The cover on top of a palm-sized toy quadcopter is what the buyer sees first, and it comes off by hand to reach the plugs below. With z = 0 on its seat and x forward from the craft's centre, the seat is 60.4 mm long and 26.6 mm wide; the frame's nose rises through it from x = 22.5 forward, 14.6 mm wide at the seat and 3.4 mm high, and two tail humps from x = -22.5 back, together 15.7 mm wide there and 3.1 mm high. The frame is 0.8 mm thick, with four notches 2.8 mm wide at x = ±9.5 whose edges stand at y = ±11.17; a circuit board lies 2.2 mm below the seat, an aerial wire rises 3.3 mm above it, and there is 11 mm of height to use above the seat. The yearly need is 150,000.

A visible dome that is pulled off by hand wants a glossy skin and springy sides. ABS takes the gloss of a polished mould, and a 1.1 mm wall lets the sides give.

The dome is 60 x 26 mm and 8.5 mm high, which clears the aerial. Its ends are cut to the nose and tail humps with a gap of 0.1 mm. Four hooks, 2.4 mm wide, carry on the side walls at the notches. A pinch on the middle of the canopy moves them inward and frees their 0.4 mm barbs. They press on the notch edges by 0.03 mm, so that the cover doesn't buzz, and end 0.25 mm above the board.

The barbs face outward, so the mould has a slide on each side. The grooves and creases on the dome are 0.2 mm deep and open upward, and need no further slide.

The part in FreeCAD (millimetres):

```python
"""Canopy. Its seat is drawn at z = 27 (CANOPY_Z), as the craft's feet stand on z = 0."""

import math
import FreeCAD as App
import Part
from FreeCAD import Vector

SEAM = 22
WALL = 0.8
DRAFT = 1
NOSE = [(22.5, 9.2, 8.4, 2), (24, 9.2, 8.4, 2)]
NOSE_TIP = 37.5
LOBE = [(-24, 5.3, 8, 2), (-22.5, 5.4, 8.1, 2)]
LOBE_TIP, LOBE_Y = -34.5, 3.7
CANOPY = [(-24, 10.3, 5.1, 2.3), (-17, 12, 6.8, 2.3), (-8, 12.9, 8.1, 2.3), (1, 13, 8.5, 2.3), (10, 12.6, 8, 2.3), (17, 11.5, 6.8, 2.3), (24, 9.7, 5, 2.3)]
CANOPY_REAR, CANOPY_FRONT = -30, 30
CANOPY_Z, CANOPY_WALL, CANOPY_GAP = 27, 1.1, 0.1
GROOVE_X, GROOVE_W, GROOVE_DEPTH = (-22, 19), 0.9, 0.2
CREASE_Y, CREASE_L, CREASE_W, CREASE_ANGLE = 5.5, 7, 0.6, 16     # from the front groove toward the nose
HOOK_X, HOOK_W, HOOK_Y, HOOK_T, HOOK_BARB = (-9.5, 9.5), 2.4, 11.2, 0.9, 0.4   # where the canopy's sides give to a pinch
HOOK_PLAY = 0.15
BAY_W = 32.4


def lean(height, angle=DRAFT):
    """How far a drafted wall leans over that height."""
    return height * math.tan(math.radians(angle))


def spline(points, start, end):
    """A cubic spline through the points, one unit of parameter apart, with the given end derivatives."""
    n = len(points) - 1
    parts, leads = [start], [0.0]
    for i in range(1, n):
        lead = 1 / (4 - leads[-1])
        parts.append(((points[i + 1] - points[i - 1]) * 3 - parts[-1]) * lead)
        leads.append(lead)
    slopes = [end]
    for i in range(n - 1, 0, -1):
        slopes.append(parts[i] - slopes[-1] * leads[i])
    slopes = [start] + slopes[::-1]
    inner = [points[i] * 2 - points[i + 1] + (slopes[i] * 2 + slopes[i + 1]) * (1 / 3) for i in range(1, n)]
    poles = [points[0], points[0] + start * (1 / 3), *inner, points[-1] - end * (1 / 3), points[-1]]
    curve = Part.BSplineCurve()
    curve.buildFromPolesMultsKnots(poles, [4] + [1] * (n - 1) + [4], [float(i) for i in range(n + 1)], False, 3)
    return curve


def arch(x, half, high, power):
    """A half section across x, standing on z = 0. power: 2 is an ellipse, more is fuller."""
    tilt = min(lean(high, 1.5), 0.6 * half)
    turns = [k * math.pi / 400 for k in range(401)]
    rise = [abs(math.sin(t)) ** (2 / power) if 0 < k < 400 else 0 for k, t in enumerate(turns)]
    fine = [Vector(x, (half - tilt * r) * math.copysign(abs(math.cos(t)) ** (2 / power), math.cos(t)), high * r) for t, r in zip(turns, rise)]
    run = [0]
    for a, b in zip(fine, fine[1:]):
        run.append(run[-1] + (b - a).Length)
    points = [fine[0]]
    for k in range(1, 12):
        s = run[-1] * k / 12
        i = sum(r <= s for r in run) - 1
        points.append(fine[i] + (fine[i + 1] - fine[i]) * ((s - run[i]) / (run[i + 1] - run[i])))
    points.append(fine[-1])
    start, end = [Vector(0, -tilt, way * high).normalize() * (run[-1] / 12) for way in (1, -1)]
    return Part.Wire([spline(points, start, end).toShape(), Part.LineSegment(fine[-1], fine[0]).toShape()])


def even(rows, count=20):
    """Rows at even steps, on curves that pass through the given ones and never overshoot them."""
    steps = [math.dist(a[:3], b[:3]) for a, b in zip(rows, rows[1:])]
    rates = [[(v - u) / h for u, v in zip(a, b)] for a, b, h in zip(rows, rows[1:], steps)]
    slopes = [rates[0], *([2 * p * q / (p + q) if p * q > 0 else 0 for p, q in zip(a, b)] for a, b in zip(rates, rates[1:])), rates[-1]]
    out = []
    for i in range(count):
        s, k = i * sum(steps) / (count - 1), 0
        while k < len(steps) - 1 and s > steps[k]:
            s, k = s - steps[k], k + 1
        t, h = s / steps[k], steps[k]
        out.append([(1 + 2 * t) * (1 - t) ** 2 * a + t * (1 - t) ** 2 * h * p + t * t * (3 - 2 * t) * b + t * t * (t - 1) * h * q
                    for a, b, p, q in zip(rows[k], rows[k + 1], slopes[k], slopes[k + 1])])
    return out


def laid(rows, inset, rear=None, front=None):
    """The rows, inset, with a dome out to the x of rear or front. A room runs past an open end."""
    rows = [(x, half - inset, high - inset, power) for x, half, high, power in rows]
    for way, tip in ((1, rear), (-1, front)):
        (x, half, high, power), *rest = rows[::way]
        if tip is None:
            end = [(x - way * inset, half, high, power)]
        else:
            narrows, sinks = ((rest[0][i] - v) / (rest[0][0] - x) for i, v in ((1, half), (2, high)))
            steps = [(f, (tip + way * inset - x) * math.sqrt(1 - f * f)) for f in (0.12, 0.2, 0.3, 0.4, 0.5, 0.6, 0.7, 0.8, 0.87, 0.93, 0.97, 0.99, 1)]
            end = [(x + run, (half + narrows * run) * f, (high + sinks * run) * f, power) for f, run in steps]
        rows = (end + rest)[::way]
    return even(rows, 20 if None in (rear, front) else 30)


def hull(rows, inset, base, y=0, **tips):
    """A smooth half body along x, above the height base."""
    sections = [arch(*row).translated(Vector(0, y, base)) for row in laid(rows, inset, **tips)]
    loft = Part.makeLoft(sections, True, False, False, 8)
    # the underside becomes a true plane, so that it merges with other flat faces
    under, *rest = sorted(loft.Faces, key=lambda f: f.CenterOfMass.z)
    flat = Part.Face(under.OuterWire)
    if flat.normalAt(0, 0).z > 0:
        flat.reverse()
    return Part.Solid(Part.Shell([flat] + rest))


def bulbs(inset=0):
    """The nose and the two tail lobes, above the seam."""
    return [hull(NOSE, inset, SEAM, front=NOSE_TIP), *(hull(LOBE, inset, SEAM, y, rear=LOBE_TIP) for y in (LOBE_Y, -LOBE_Y))]


def dome(inset=0):
    """The canopy's body."""
    return hull(CANOPY, inset, CANOPY_Z, rear=CANOPY_REAR, front=CANOPY_FRONT)


def hooks():
    """Four tabs that carry on the canopy's wall, each with a barb under the upper frame; a pinch on the canopy's middle frees them."""
    catch, y0 = CANOPY_Z - WALL - HOOK_PLAY, HOOK_Y - HOOK_T
    profile = [(y0, catch - 1), (HOOK_Y - 0.15, catch - 1), (HOOK_Y + HOOK_BARB, catch - 0.2), (HOOK_Y + HOOK_BARB, catch), (HOOK_Y, catch),
               (HOOK_Y, CANOPY_Z), (y0, CANOPY_Z), (y0, catch - 1)]
    body = dome(CANOPY_WALL / 2)
    tabs = []
    for x in HOOK_X:
        face = Part.Face(Part.makePolygon([Vector(x - HOOK_W / 2, y, z) for y, z in profile]))
        tab = face.extrude(Vector(HOOK_W, 0, 0))
        ends = []
        for height in (0, 5):
            out = lean(height)
            x1, x2 = x - HOOK_W / 2 - out, x + HOOK_W / 2 + out
            y1, y2, z = y0 - out, y0 + 3 + out, CANOPY_Z + height
            ends.append(Part.makePolygon([Vector(x1, y1, z), Vector(x2, y1, z), Vector(x2, y2, z), Vector(x1, y2, z), Vector(x1, y1, z)]))
        root = Part.makeLoft(ends, True, True)
        tab = tab.fuse(body.common(root))
        tabs += [tab, tab.mirror(Vector(0, 0, 0), Vector(0, 1, 0))]
    return tabs


def grooves():
    """Two shallow grooves across the canopy, one along its back between them, and two creases that close in on the nose."""
    z = CANOPY_Z + 0.8
    bars = [Part.makeBox(GROOVE_W, BAY_W, 12, Vector(x - GROOVE_W / 2, -BAY_W / 2, z)) for x in GROOVE_X]
    bars.append(Part.makeBox(GROOVE_X[1] - GROOVE_X[0], GROOVE_W, 12, Vector(GROOVE_X[0], -GROOVE_W / 2, z)))
    for sy in (1, -1):
        crease = Part.makeBox(CREASE_L, CREASE_W, 12, Vector(0, -CREASE_W / 2, 0))
        crease.Placement = App.Placement(Vector(GROOVE_X[1], sy * CREASE_Y, z), App.Rotation(Vector(0, 0, 1), -sy * CREASE_ANGLE))
        bars.append(crease)
    return bars[0].multiFuse(bars[1:]).removeSplitter().cut(dome(GROOVE_DEPTH))


def make_canopy():
    part = dome().cut(dome(CANOPY_WALL)).cut(grooves())
    part = part.multiFuse(hooks())
    for bulb in bulbs(-CANOPY_GAP):
        part = part.cut(bulb)
    return part.removeSplitter()


result = make_canopy()
Part.show(result)
```
